This cross wall of a pipe crawler ties four lengthwise rails, two tracks, a lifting block and an electronics tube together; 12 are needed a year, for wet, gritty pipes. From the water axis, x sideways and z up: rails sit on faces sloping 35°, 92 mm off (M5 at 17 and 37 along the slope), and on faces square to these, 67 off (M5 at 47 and 75). Track pins of 10 mm stand at x ±121.4, z −114.3, with about 300 N each; an M8 lock screw 45 from each pin swings from 27° to 2° inboard of upright. The tube's cap centres on z −96, with four M5 on a 108 circle and plugs inside 85. A hose fitting 28 across passes on the axis, below a 10 mm torque bush at z 27. The lifting block takes M6 at x ±13, z 72; a tow rod pulls 600 N rearward by an M8 at z −195. The floor comes as near as z −229.

Everything meets in one plane, so I cut it from 10 mm 6061-T6 plate by laser, then drill, ream and tap it in a jig. Ten millimetres also takes the rails' M5 threads in its edges.

The tow pull sets the lower end. The ring round the tube runs down into a keel that ends 22.5 mm below the tow hole's centre, about 12 mm above the floor at its nearest. The weakest place is beside the tube's window, where two legs 28 mm wide are left: 600 N × 79 mm bends them to about 51 MPa.

The window is 96 mm across: it clears the plugs by 5.5 mm and leaves 3.25 mm of metal inside the cap's screw holes. The hose hole is 30 mm and opens upward into a 10 mm slot for the torque bush, so the swivel drops out with its pin on. The pin holes are reamed, and curved slots 9 mm wide let the lock screws swing and stop them at each end. Two side windows take out weight.

CAD program (build123d, mm):

```python
"""Middle bulkhead, drawn flat: x sideways and y up from the water axis (y is the brief's z), z forward from the plate's rear face."""

import math
from functools import cache
from build123d import *

def sin(angle):
    return math.sin(math.radians(angle))


def cos(angle):
    return math.cos(math.radians(angle))


def ring(radius, count, start=0.0):
    return [(radius * cos(start + 360 * k / count), radius * sin(start + 360 * k / count)) for k in range(count)]


def grid(xs, ys):
    return [(x, y) for x in xs for y in ys]


def both(size, middle=0.0):
    return (middle - size, middle + size)


PITCH = {2: 0.4, 3: 0.5, 4: 0.7, 5: 0.8, 6: 1.0, 8: 1.25, 10: 1.5, 12: 1.75}
CLEAR = {2: 2.4, 3: 3.4, 4: 4.5, 5: 5.5, 6: 6.6, 8: 9.0, 10: 11.0}
DOWEL_D = 4
LEAD_IN = 0.5
SLOPE = 35  # of the shoulders; the flanks and the tracks' axles stand square to them


def slant(side, out, up):
    """x and height of a point that lies out along a shoulder and up square to it."""
    return (side * (out * cos(SLOPE) + up * sin(SLOPE)), up * cos(SLOPE) - out * sin(SLOPE))


PLATE_T = 10
PLATE_TOP = 84
WAIST = 70
SHOULDER, FLANK = 92, 67  # the plate's slanted faces, from the axis
SHOULDER_MID = 27
SHOULDER_SCREW = 10
FLANK_MID = 61
FLANK_SCREW = 14
EDGE_THREAD = 13
EYE_SCREW = 13
EYE_SCREW_Z = 72
TOW_Z = -195
BULKHEAD_WINDOW, HOSE_WAY = [(26, -8), (58, -8), (88, 35), (40, 66), (26, 60)], 30
TORQUE_PIN_Z = 27
PIN_BUSH_D = 10
HINGE_AT = (165, -24)
HINGE_PIN = 10
LOCK_R = 45
LOCK_ANGLE = 28
SPLAY_RANGE = 25
SLOT_INSET = 0.5
EAR = [(100, -62), (176, -33), (176, -16), (140, 28)]  # corners of the right ear, out and up
TUBE_Z = -96
TUBE_RING = 144
FRONT_CAP_SCREWS = ring(54, 4, 45)
CAP_WINDOW = 96
Z = Vector(0, 0, 1)
DOWN = (Align.CENTER, Align.CENTER, Align.MAX)
CUT = Mode.SUBTRACT


def on(points, z):
    return [(x, y, z) for x, y in points]


def mirrored(half):
    return [*half, *[(-x, y) for x, y in reversed(half)]]


def mirror_list(values):
    return [*values, *reversed(values)]


def outline(points, radii=0):
    """A polygon with rounded corners: one radius, or one for each corner."""
    with BuildSketch() as sketch:
        Polygon(*points, align=None)
        for point, radius in zip(points, radii if isinstance(radii, list) else [radii] * len(points)):
            if radius:
                fillet(sketch.vertices().sort_by_distance((*point, 0))[0], radius)
    return sketch.sketch


def disc(d, at=(0, 0)):
    with BuildSketch() as sketch:
        with Locations(at):
            Circle(d / 2)
    return sketch.sketch


def slot(a, b, width):
    with BuildSketch() as sketch:
        SlotCenterPoint(((a[0] + b[0]) / 2, (a[1] + b[1]) / 2), b, width)
    return sketch.sketch


def curved_slot(centre, radius, start, sweep, width):
    with BuildSketch() as sketch:
        with BuildLine(mode=Mode.PRIVATE) as path:
            CenterArc(centre, radius, start, sweep)
        SlotArc(path.edge(), width)
    return sketch.sketch


def slab(sketch, start, end, plane=Plane.XY, mode=Mode.ADD):
    extrude(plane.offset(min(start, end)) * sketch, abs(end - start), dir=plane.z_dir, mode=mode)


def holes(kind, points, out, d, depth=0, blind=False, pitch=None):
    """Holes with their mouths at the points, open toward out. kind: drill, tap, fit (H7, with a lead-in), flat (a counterbore) or sink (90 degrees, d at the mouth)."""
    with Locations(*[Plane(point, z_dir=out) for point in points]):
        if kind == "sink":
            Cone(0, d / 2, d / 2, align=DOWN, mode=CUT)
            return
        Cylinder(d / 2, depth, align=DOWN, mode=CUT)
        if kind == "fit":
            Cone(d / 2, d / 2 + LEAD_IN, LEAD_IN, align=DOWN, mode=CUT)
        if kind == "fit" and blind and d <= DOWEL_D:
            Cylinder(d / 2 - 0.1, depth + 1, align=DOWN, mode=CUT)
        if kind == "tap" and blind:
            lead = pitch or PITCH[d]
            Cylinder(round(d - lead, 1) / 2, depth + 3 * lead, align=DOWN, mode=CUT)


def plate_top():
    """The right half of the plate's outline, from the waist up."""
    return [(WAIST, (WAIST * cos(SLOPE) - FLANK) / sin(SLOPE)), slant(1, FLANK, SHOULDER), ((SHOULDER - PLATE_TOP * cos(SLOPE)) / sin(SLOPE), PLATE_TOP)]


def rail_threads():
    for side in (1, -1):
        holes("tap", on([slant(side, s, SHOULDER) for s in both(SHOULDER_SCREW, SHOULDER_MID)], PLATE_T / 2), (*slant(side, 0, 1), 0), 5, EDGE_THREAD, blind=True)
        holes("tap", on([slant(side, FLANK, n) for n in both(FLANK_SCREW, FLANK_MID)], PLATE_T / 2), (*slant(side, 1, 0), 0), 5, EDGE_THREAD - 4, blind=True)


def bulkhead():
    """Outline with the ears for the tracks, the ring round the tube, whose flanks run on into a keel for the tow rod, and the windows"""
    keel = TUBE_Z - TUBE_RING
    slab(outline(mirrored([*[slant(1, *p) for p in EAR], *plate_top()]), mirror_list([0, 8, 8, 12, 4, 2, 6])), 0, PLATE_T)
    slab(outline([*[(x, TUBE_Z + z) for x, z in ring(TUBE_RING / 2 / cos(30), 6)[:4]], (0, keel)], [*[20] * 4, (TOW_Z - keel) * sin(30)]), 0, PLATE_T)
    for side in (1, -1):
        slab(outline([(side * x, z) for x, z in BULKHEAD_WINDOW], 6), 0, PLATE_T, mode=CUT)
        slab(curved_slot(slant(side, *HINGE_AT), LOCK_R, 90 + side * (90 - SLOPE - LOCK_ANGLE - SLOT_INSET), -side * (SPLAY_RANGE - 2 * SLOT_INSET), CLEAR[8]), 0, PLATE_T, mode=CUT)


def bulkhead_holes():
    holes("fit", on([slant(side, *HINGE_AT) for side in (1, -1)], PLATE_T), Z, HINGE_PIN, PLATE_T)
    holes("drill", on(grid(both(EYE_SCREW), [EYE_SCREW_Z]), PLATE_T), Z, CLEAR[6], PLATE_T)
    rail_threads()


@cache
def make_middle_bulkhead():
    with BuildPart() as plate:
        bulkhead()
        slab(disc(CAP_WINDOW, (0, TUBE_Z)), 0, PLATE_T, mode=CUT)
        slab(disc(HOSE_WAY) + slot((0, 0), (0, TORQUE_PIN_Z), PIN_BUSH_D), 0, PLATE_T, mode=CUT)  # the swivel, once unscrewed, drops out of the slot with its pin
        bulkhead_holes()
        holes("drill", [(x, TUBE_Z + z, PLATE_T) for x, z in FRONT_CAP_SCREWS], Z, CLEAR[5], PLATE_T)
        holes("drill", [(0, TOW_Z, PLATE_T)], Z, CLEAR[8], PLATE_T)
    return plate.part


result = make_middle_bulkhead()
```
